This is the structural core of the long front wall of a carrying case's lid. It holds the lid's shape and backs the two latch keepers.

Positions are from the middle of the wall's length and from the lid's mouth, measured toward its top.

- The lid is 592 mm long and 49 mm deep outside. Edge trims 1.3 mm thick cover the wall's two ends and its top edge.
- Along the mouth, a metal rim has a slot 6.6 mm wide that starts 4 mm from the mouth and opens at 12 mm. The wall and its 0.3 mm metal facing are glued in it.
- Rivets of 3 mm pass through: keepers at ±171 and ±201, 8 deep; rim corners at ±272, 8 deep; corner caps at ±280, 33 deep; edge trim at ±88, 37.5 deep.
- The fittings' own holes decide where the rivets sit, and can be a few tenths of a millimetre out.
- Each keeper is pulled toward the mouth with about 85 N.
- 200 a year, carried by hand and in cars.

The slot settles the thickness. Of its 6.6 mm the facing takes 0.3 mm, so 6 mm plywood leaves 0.3 mm for glue and for sheets that run thick. Plywood is light, stiff at that thickness and holds rivets and glue.

The outline follows from the trims and the rim. Length is 592 - 2 x 1.3 = 589.4 mm. Height is 49 - 4 - 1.3 = 43.7 mm, which puts the panel's edge on the slot's floor with 8 mm of it inside the rim.

A router cuts the outline and all ten holes in one setting, without a dedicated tool. The holes are 3.8 mm for 3 mm rivets, so each rivet can follow the hole in its fitting up to 0.4 mm off centre. The keeper rivets also pass through the rim, so the 85 N pull does not rest on the plywood alone. The raw edges need no finish, since rim and trims hide them.

CAD program (FreeCAD, mm):

```python
"""Lid front panel. The lid's mouth is at y = 0 and its top lies toward -y; z points out of the case."""

import FreeCAD as App
import Part
from FreeCAD import Vector

CASE_L = 592
LID_DEPTH = 49
PLY_T = 6
SKIN = 1.3
LID_WEB = 4
TRIM_FLUTE = 11.5
CAP_RIVET = 16
RIM_RIVET = 8
EAR_RIVET = 24
TRIM_RIVET_X = 88
PANEL_HOLE = 3.8  # lets the rivets follow the fittings' holes on the thickest plywood
LATCH_Y = 186
LATCH_PITCH = 30


def pair(x, y):
    return [(-x, y), (x, y)]


def ear_holes(wall):
    return pair(wall / 2 - EAR_RIVET, -RIM_RIVET)


def cap_holes(wall, depth):
    return pair(wall / 2 - CAP_RIVET, CAP_RIVET - depth)


def trim_holes(depth):
    return pair(TRIM_RIVET_X, TRIM_FLUTE - depth)


def fitting_holes(middle, pitch, drop):
    return pair(middle - pitch / 2, -drop) + pair(middle + pitch / 2, -drop)


LATCH_HOLES = fitting_holes(LATCH_Y, LATCH_PITCH, RIM_RIVET)


def wall_panel(length, depth, web, thickness, holes):
    panel = Part.makeBox(length, depth - SKIN - web, thickness, Vector(-length / 2, SKIN - depth, 0))
    drills = [Part.makeCylinder(PANEL_HOLE / 2, thickness + 2, Vector(x, y, -1)) for x, y in holes]
    return panel.cut(drills)


thickness = PLY_T
depth = LID_DEPTH
web = LID_WEB
holes = LATCH_HOLES

frame_holes = ear_holes(CASE_L) + cap_holes(CASE_L, depth) + trim_holes(depth)

result = wall_panel(CASE_L - 2 * SKIN, depth, web, thickness, holes + frame_holes)
Part.show(result)
```
